- Body of a right-angle cable plug, 120 A and 1,000 V, gripped by hand. Datum: the contact's axis and the plane where the receptacle's rim stops; heights run toward the panel.
- Receptacle: 17.4 mm tube, 13 mm bore, rim about 14 to 15 mm across. Pull: 100 N.
- Room: heights −17 to 10.5 mm.
- Contact: 9.3 mm socket on a riveted lug. The lug's 9.5 mm barrel lies at height −2.5 mm and runs to 44.5 mm from the axis.
- A nose turns on the socket, its foot at 3 mm. An O-ring of 10.5 × 1.5 mm seals below it.
- Latch: 7.4 × 5.4 mm section, centred 10.6 mm toward the cable at height 2.8 mm. It slides 2.2 mm across, its tail 7.1 mm beyond the axis at rest. A hook at the tail reaches 2 mm further toward the axis, from height 3.35 to 5.5 mm. A barb 2 mm wide, centred 13.3 mm toward the cable, stands up to height 6.4 mm and ends 7 mm to the other side of the axis.
- Cap: stops 20.5 mm from the axis, M16 × 1.5 thread from 23.5 mm, 16.4 mm seal bore, O-ring of 13.2 × 1.8 mm.
- V-0, IP67, −40 to 125 °C, 100,000 a year.

Moulding this body over the riveted contact holds lug and socket without fasteners and leaves no seam in the head. Glass-filled V-0 polyamide 6 gives the stiffness for latch and thread.

- The head is 21 mm wide and runs from −12 to 7.5 mm, inside the room given.
- A 17.8 mm well guides the tube with about 0.17 mm all round. Pockets 2.5 mm deep core out its floor, and the rim stops on five of the six ribs between them. The sixth, toward the cable, lies in the latch's slot and ends 0.1 mm lower.
- A 10.6 mm spigot carries the mating O-ring above a 1 mm ledge. In the 13 mm bore the cord is squeezed by 20%.
- The latch's slot has 0.1 mm of play a side and ends 9.3 mm beyond the axis, which stops the button after 2.2 mm. A window above it catches the latch's barb.
- The tail has a 13.6 mm groove for its O-ring, squeezed by 22%, and an M16 thread to 29.5 mm. That leaves 15 mm of barrel free for crimping.
- Grooves 0.6 mm deep give grip.

CAD program (build123d, mm):

```python
"""Elbow housing. Z runs toward the panel, and the plane where the receptacle's rim stops is at z = 12; the cable leaves toward -Y."""

from math import pi
from build123d import *

DRAFT = 0.6
PLAY = 0.15
ON_BASE = (Align.CENTER, Align.CENTER, Align.MIN)
LIP_H = 3.2
MOUTH_D = 13
HEAD_W, HEAD_H, BACK, BACK_R = 21, 19.5, 2, 3
SIDE, CABLE_Z = HEAD_W / 2, 9.5
CORNER, SHOULDER, THREAD_FROM, TAIL_END = 16.5, 20.5, 23, 29.5
TAIL_D = 16
TAIL_GROOVE_D = 13.6
WELL_D, WELL_FLOOR = 17.8, 12
SPIGOT_D, SPIGOT_H, LEDGE_H = 10.6, 3, 1  # the mating seal's groove lies between the ledge and the nose's foot
GRIPS = [(13, -1), (9.8, -1), (6.5, 14.5)]  # height of each groove, and where it ends
GRIP_W, GRIP_DEEP = 1.2, 0.6
CORING_DEEP, CORING_RIBS = 2.5, 6  # pockets in the well's floor
TAIL = Plane((0, 0, CABLE_Z), x_dir=(1, 0, 0), z_dir=(0, -1, 0))
LATCH_Y, LATCH_Z, LATCH_W, LATCH_H, LATCH_PLAY = -10.6, 14.8, 7.4, 5.4, 0.1
LATCH_TAIL = -7.1
STROKE = 2.2
TOOTH_REACH = 2
TOOTH_Z = WELL_FLOOR + LIP_H + PLAY - LATCH_Z
ARM_W = 2
ARM_END = 7
ARM_Y = (ARM_W - LATCH_W) / 2
SLOT_END = LATCH_TAIL - STROKE
BARREL_D, BARREL_BORE, LUG_END = 9.5, 7.1, 44.5
PAD_T = BARREL_D - BARREL_BORE
PAD_W = pi * (BARREL_D + BARREL_BORE) / 4 + PAD_T / 2
PAD_FRONT, PAD_END, BARREL_FROM = 4.8, 11, 22.4
PAD_TOP = CABLE_Z - BARREL_D / 2 + PAD_T
SOCKET_D, SOCKET_NECK_D, SOCKET_BORE, SOCKET_FLOOR, SOCKET_L = 9.3, 9, 7.2, -2.4, 11.8
SOCKET_BASE = PAD_TOP - WELL_FLOOR
RIVET_D, RIVET_HEAD_D, RIVET_HEAD_H = 5, 7.5, 1.2  # the housing grips the pad and the knurled base, and so keeps loads off it
SHANK_D = RIVET_D - 0.1  # before riveting
SHANK_END = SOCKET_BASE - PAD_T - RIVET_HEAD_H * (RIVET_HEAD_D / SHANK_D) ** 2
RIM_T, RIM_H, RIM_IN, RIM_CONE = 0.5, 0.8, 0.5, 1.8  # the rolled rim guides the receptacle's pin, so that a side load doesn't crush the spring fingers in the socket
SNAP_D = 8.5
SNAP_FROM = 5
SNAP_W = 2
NOSE_Z = WELL_FLOOR + SPIGOT_H


def turned(*points, about=Plane.XY, mode=Mode.ADD):
    """Revolves an outline of (radius, height) points about a plane's normal."""
    with BuildSketch(about.location * Plane.XZ.location) as outline:
        Polygon(*points, align=None)
    return revolve(outline.sketch, Axis(about.origin, about.z_dir), mode=mode)


def drawn(plane, length, *points, mode=Mode.ADD):
    """Extrudes an outline evenly to both sides of its plane."""
    with BuildSketch(plane) as outline:
        Polygon(*points, align=None)
    return extrude(outline.sketch, length / 2, both=True, mode=mode)


def mirrored(points):
    return [*points, *[(-x, y) for x, y in reversed(points)]]


def head_outline(inset=0):
    """The head seen along the pin: round in front, straight back to the shoulder."""
    with BuildSketch() as outline:
        Circle(SIDE - inset)
        Rectangle(HEAD_W - 2 * inset, SHOULDER, align=(Align.CENTER, Align.MAX))
    return outline.sketch


def well_room():
    """The well for the receptacle's tube, round the stepped spigot that carries the mating seal."""
    ledge, wall, low, seat = MOUTH_D / 2 - PLAY, WELL_D / 2, WELL_FLOOR - CORING_DEEP, WELL_FLOOR + LEDGE_H
    with BuildPart() as room:
        turned((0, NOSE_Z), (SPIGOT_D / 2, NOSE_Z), (SPIGOT_D / 2, seat), (ledge, seat), (ledge + 0.05, low), (wall - 0.1, low),
               (wall, HEAD_H - 0.5), (wall + 0.25, HEAD_H), (0, HEAD_H))
        for i in range(CORING_RIBS // 2):  # the tube bottoms on the ribs between the pockets
            drawn(Plane.XZ.rotated((0, 0, i * 360 / CORING_RIBS)), HEAD_W, *mirrored([(1, low), (0.9, WELL_FLOOR)]), mode=Mode.SUBTRACT)
    return room.part


def contact_room():
    """What the riveted lug and socket take up in the housing, which is moulded over them."""
    with BuildPart() as room:
        add([on_tail(0) * lug_body(), Pos(0, 0, WELL_FLOOR) * make_socket()])
        with Locations((0, 0, WELL_FLOOR + SOCKET_FLOOR)):
            Cylinder(SNAP_D / 2, SNAP_FROM - SOCKET_FLOOR, align=ON_BASE)
    return room.part


def latch_room():
    """The latch's slot, the channel for its hook, and the finger recess."""
    with BuildPart() as room:
        floor = Plane((SLOT_END, LATCH_Y, LATCH_Z), x_dir=(0, 1, 0), z_dir=(1, 0, 0))
        w, h, low = LATCH_W / 2 + LATCH_PLAY, LATCH_H / 2 + LATCH_PLAY, TOOTH_Z - PLAY
        with BuildSketch(floor):
            Polygon((-w, -h), (w, -h), (w, low), (w + TOOTH_REACH, low), (w + TOOTH_REACH, h), (-w, h), align=None)
        extrude(amount=SIDE - SLOT_END, taper=-DRAFT)
        with BuildSketch(Plane.YZ.offset(SIDE - 1.2)):
            with Locations((-9.8, 14.3)):
                RectangleRounded(11.8, 8.2, 1.3)
        extrude(amount=1.2, taper=-5)
    return room.part


def lug_body(wall=0):
    """The lug's outside, or with a wall its bore, which runs out in the pad's seam."""
    d = BARREL_D - 2 * wall
    with BuildPart() as body:
        with BuildSketch(Plane.XY.offset(PAD_END)):
            with Locations((0, (PAD_T - BARREL_D) / 2)):
                RectangleRounded(PAD_W - 2 * wall, max(PAD_T - 2 * wall, 0.15), 0.05)
        with BuildSketch(Plane.XY.offset(BARREL_FROM)):
            RectangleRounded(d + 0.05, d + 0.05, d / 2)
        loft(ruled=True)
        with Locations((0, 0, BARREL_FROM)):
            Cylinder(d / 2, LUG_END - BARREL_FROM, align=ON_BASE)
        if not wall:
            extrude(body.faces().sort_by(Axis.Z)[0], PAD_FRONT + PAD_END)
    return body.part


def make_socket(blank=False):
    """Its rim is rolled in over the contact's spring cage, and its shank is upset in the lug's hole and riveted over."""
    r, neck, bore, snap_top, under = SOCKET_D / 2, SOCKET_NECK_D / 2, SOCKET_BORE / 2, SNAP_FROM + SNAP_W, SOCKET_BASE - PAD_T
    rim_in = 0 if blank else RIM_IN
    shank = [(0, SHANK_END), (SHANK_D / 2 - 0.3, SHANK_END), (SHANK_D / 2, SHANK_END + 0.3), (SHANK_D / 2, SOCKET_BASE)]
    rivet = [(0, under - RIVET_HEAD_H), (RIVET_HEAD_D / 2 - 0.3, under - RIVET_HEAD_H), (RIVET_HEAD_D / 2, under - 0.3), (RIVET_HEAD_D / 2, under),
             (RIVET_D / 2, under), (RIVET_D / 2, SOCKET_BASE)]
    with BuildPart() as part:
        turned(*(shank if blank else rivet), (neck, SOCKET_BASE), (neck, SPIGOT_H), (r, SPIGOT_H), (r, SNAP_FROM), (SNAP_D / 2, SNAP_FROM),
               (SNAP_D / 2, snap_top), (r, snap_top), (r, SOCKET_L - RIM_CONE), (bore + RIM_T, SOCKET_L), (bore + RIM_T - rim_in, SOCKET_L + RIM_H),
               (bore - rim_in, SOCKET_L + RIM_H), (bore, SOCKET_L), (bore, SOCKET_FLOOR), (0, SOCKET_FLOOR))
    return part.part


def on_tail(length):
    return TAIL.offset(length).location


with BuildPart() as part:
    extrude(Pos(0, 0, BACK) * head_outline(), HEAD_H - BACK)
    fillet(part.edges().group_by(Axis.Z)[0].sort_by(Axis.Y)[1:], BACK_R)
    drawn(Plane.YZ, HEAD_W, (-SHOULDER, 0), (-CORNER, 0), (-CORNER + 5, 5), (-SHOULDER, 5))
    # A cone takes off the shoulder's corners
    turned((SIDE - 0.2, SHOULDER), (15, CORNER - 0.5), (15, SHOULDER), about=TAIL, mode=Mode.SUBTRACT)
    fillet(part.faces().sort_by(Axis.Z)[-1].edges(), 0.4)
    turned((0, SHOULDER), (TAIL_GROOVE_D / 2, SHOULDER), (TAIL_GROOVE_D / 2, THREAD_FROM), (TAIL_D / 2, THREAD_FROM),
           (TAIL_D / 2, TAIL_END - 0.8), (TAIL_D / 2 - 0.8, TAIL_END), (0, TAIL_END), about=TAIL)
    # Grip grooves
    for z, end in GRIPS:
        with BuildSketch(Plane.XY.offset(z)):
            with Locations((0, -end)):
                Rectangle(2 * HEAD_W, 2 * HEAD_W, align=(Align.CENTER, Align.MIN))
            add(head_outline(GRIP_DEEP), mode=Mode.SUBTRACT)
        extrude(amount=GRIP_W / 2, both=True, mode=Mode.SUBTRACT)
    # Sunk panel with a small plate and a bar, opposite the button
    with BuildSketch(Plane.YZ.offset(-SIDE)):
        with Locations((-7.5, 13)):
            RectangleRounded(11, 9.5, 1.2)
        with Locations((-5.7, 11.3)):
            RectangleRounded(5, 3.5, 0.5, mode=Mode.SUBTRACT)
        with Locations((-7.5, 15)):
            SlotOverall(4.5, 1.2, mode=Mode.SUBTRACT)
    extrude(amount=0.3, mode=Mode.SUBTRACT)
    # Two shallow pockets, and the window in which the latch's barb runs
    with BuildSketch(Plane.XY.offset(HEAD_H)):
        with Locations((0, -11.5)), GridLocations(9.4, 0, 2, 1):
            RectangleRounded(7.8, 9, 1.5)
        Circle(SIDE, mode=Mode.SUBTRACT)
    extrude(amount=-0.4, mode=Mode.SUBTRACT)
    with Locations((ARM_END, LATCH_Y + ARM_Y, LATCH_Z + LATCH_H / 2)):
        Box(STROKE + 2.4, ARM_W + 0.8, 3, align=(Align.MAX, Align.CENTER, Align.MIN), mode=Mode.SUBTRACT)
    add([well_room(), latch_room(), contact_room()], mode=Mode.SUBTRACT)

result = part.part
```
